- Carries 1 W away from a Wi-Fi video board under the roof of a toy drone's plastic dome. The aim is about 30 K over the air inside.
- Datum: midway between the board's two screws, on the faces of the bosses it hangs from; y points to the rear, z up.
- The board lies below, 26 x 12 mm and centred, its flat back upward and joined to the part by thermal tape, which isn't drawn. Screws of 1.4 at (±10.8, 0), dowels of 1.2 at (±10.8, -3.6).
- Beyond x = -13 the board carries its aerial: no metal there.
- The dome's inside is a sphere of 23.4 radius about (0, -3, -15.3).
- Another part's rim comes back to y = -15.
- Air leaves by slots at the rear, from z = -10 to -1.5.
- 100,000 a year, and every gram counts in flight.

One watt at 30 K needs 16 cm² at 21 W/m²K, more than the board's back offers. So a sheet covers the back, runs on forward, and bends down at the rear into a wing that hangs in the outgoing air. Plate and wing have about 8 cm² on each side. The board covers 3 cm² of the underside, which leaves the sheet about 13 in the air, or 37 K by itself; the board's chip side, open to the air below, makes up the missing 3.

Aluminium 3003, 0.3 mm thick, conducts well, bends without cracking and weighs about 0.7 g. It is stamped, pierced and bent in one progressive tool, then anodised black so that it also radiates.

The plate is 26 x 19 mm and stops at x = ±13, clear of the aerial. The wing drops at 50 degrees for 12 mm and narrows to 22, which keeps it off the round dome. Holes of 1.6 and 1.3 mm pass screws and dowels, so the board's own screws clamp the sheet. A rate of 21 W/m²K takes moving air; how hot the board runs in still air remains to be tested.

The part in build123d (millimetres):

```python
"""Heat spreader. Its top is z = 0; the wing hangs down toward the louvres."""

from build123d import *

CLEAR_D = 1.6
VIDEO_W = 26.0
VIDEO_SCREW_X = 10.8
DOWEL_D = 1.2
DOWEL_Y = -3.6
SPREADER_T, SPREADER_FRONT, SPREADER_REAR, SPREADER_CORNER = 0.3, -12.0, 7.0, 1.5
WING_L, WING_W, WING_ROOT, WING_ANGLE, WING_R = 12.0, 22.0, 1.0, 50, 0.6


def spreader_holes():
    """Middle and diameter of the holes for the video board's screws and dowels."""
    return [((sx * VIDEO_SCREW_X, y), d) for y, d in ((0, CLEAR_D), (DOWEL_Y, DOWEL_D + 0.1)) for sx in (1, -1)]


bend_z = -SPREADER_T - WING_R
with BuildPart() as spreader:
    with BuildSketch(Plane.XY.offset(-SPREADER_T)) as plate:
        with Locations((0, SPREADER_FRONT)):
            Rectangle(VIDEO_W, SPREADER_REAR - SPREADER_FRONT, align=(Align.CENTER, Align.MIN))
        fillet(plate.vertices().group_by(Axis.Y)[0], SPREADER_CORNER)
        for at, d in spreader_holes():
            with Locations(at):
                Circle(d / 2, mode=Mode.SUBTRACT)
    extrude(amount=SPREADER_T)
    revolve(spreader.faces().sort_by(Axis.Y)[-1], Axis((0, SPREADER_REAR, bend_z), (-1, 0, 0)), WING_ANGLE)
    with BuildSketch(Plane(Pos(0, SPREADER_REAR, bend_z) * Rot(-WING_ANGLE, 0, 0) * Pos(0, 0, WING_R))) as wing:
        half = [(VIDEO_W / 2, 0), (VIDEO_W / 2, WING_ROOT), (WING_W / 2, WING_L)]
        Polygon(*half, *[(-x, y) for x, y in reversed(half)], align=None)
        fillet(wing.vertices().group_by(Axis.Y)[-1], SPREADER_CORNER)
    extrude(amount=SPREADER_T)

result = spreader.part
```
